- Ties the two walls of a wardrobe's hanging bay together at mid-height, and gives the thin back panel something to be nailed to.
- Datum: left wall's face, at the lower dowel's axis, on the back panel's front face; x right, y forward, z up, mm.
- Walls at x 0 and 714. Each carries an 8 mm dowel at z 0, standing out 19, and a cam bolt at z 32, both at y 10.5. The cam's centre is 34 from the wall.
- Cams are 15 across and 12 deep; the bolt lies 7.5 below the cam's outer face. They are turned from inside the bay.
- Plastic strips on the back panel's seam, at x 349, end at z -31 and start again at z 62.
- Clothes hang in front: it may take up to 25 of the depth.
- Nails enter 16 deep. Heated bedroom; 15,000 a year.

The bolt's position sets the thickness. It lies 10.5 mm in front of the back panel, and the cam needs its outer face 7.5 mm in front of the bolt. That makes 18 mm, so the rail is cut from 18 mm MDF and touches the back. A 15 mm board would leave a 3 mm gap for the nails to bridge. It stays within the 25 mm allowed.

The height is 92 mm, from z -30 to z 62. This fills the space between the plastic strips, and puts the axes of the dowel and bolt 30 mm from the lower and upper edges.

The cam pockets face forward, where a screwdriver reaches them, and leave 6 mm behind. The rail is 714 mm long, sawn from foil-wrapped strip and bored at the ends, with no banding.

CAD program (CadQuery, mm):

```python
"""Cross rail. x = 0 is the middle of its length, y = 0 its front face, z = 0 its underside; y runs back, against the brief's."""

import cadquery as cq

WIDTH = 1103
T = 15
OVERHANG = 1.5
PLINTH_H = 92
INNER = WIDTH - 2 * (OVERHANG + T)
WALL = INNER / 2
GAP = 2.5
DOOR_GAP = 3
DOOR_W = (INNER - 2 * GAP - 2 * DOOR_GAP) / 3
CROSS_RAIL_T = 18  # the bolts and dowels lie T / 2 behind the front face, so 10.5 in front of the back panel
DIVIDER_X = DOOR_W / 2 + GAP
BAY_W = WALL + DIVIDER_X
PITCH = 32
POCKET, DOWEL, DOWEL_IN = 12, 8, 11
CAM_D, CAM_BACK, BOLT_BORE = 15, 34, 8  # standard 15 mm cam at 34 from the edge, with an 8 mm bore for its bolt
DOWEL_L = 30

BOLT_Z = (PLINTH_H + PITCH) / 2
DOWEL_Z = (PLINTH_H - PITCH) / 2


def bore_edge():
    """The side of a joint that takes the cams."""
    end = cq.Workplane("YZ", origin=(-BAY_W / 2, 0, 0))
    cam = cq.Workplane("XZ").center(-BAY_W / 2 + CAM_BACK, BOLT_Z).circle(CAM_D / 2).extrude(-POCKET)
    bolt = end.center(T / 2, BOLT_Z).circle(BOLT_BORE / 2).extrude(CAM_BACK)
    dowel = (
        cq.Workplane("YZ", origin=(-BAY_W / 2, 0, 0))
        .center(T / 2, DOWEL_Z)
        .circle(DOWEL / 2)
        .extrude(DOWEL_L - DOWEL_IN)
    )
    return cam, bolt, dowel


rail = cq.Workplane("XY").box(BAY_W, CROSS_RAIL_T, PLINTH_H, centered=(True, False, False))
for bore in bore_edge():
    rail = rail.cut(bore).cut(bore.mirror("YZ"))

result = rail
```
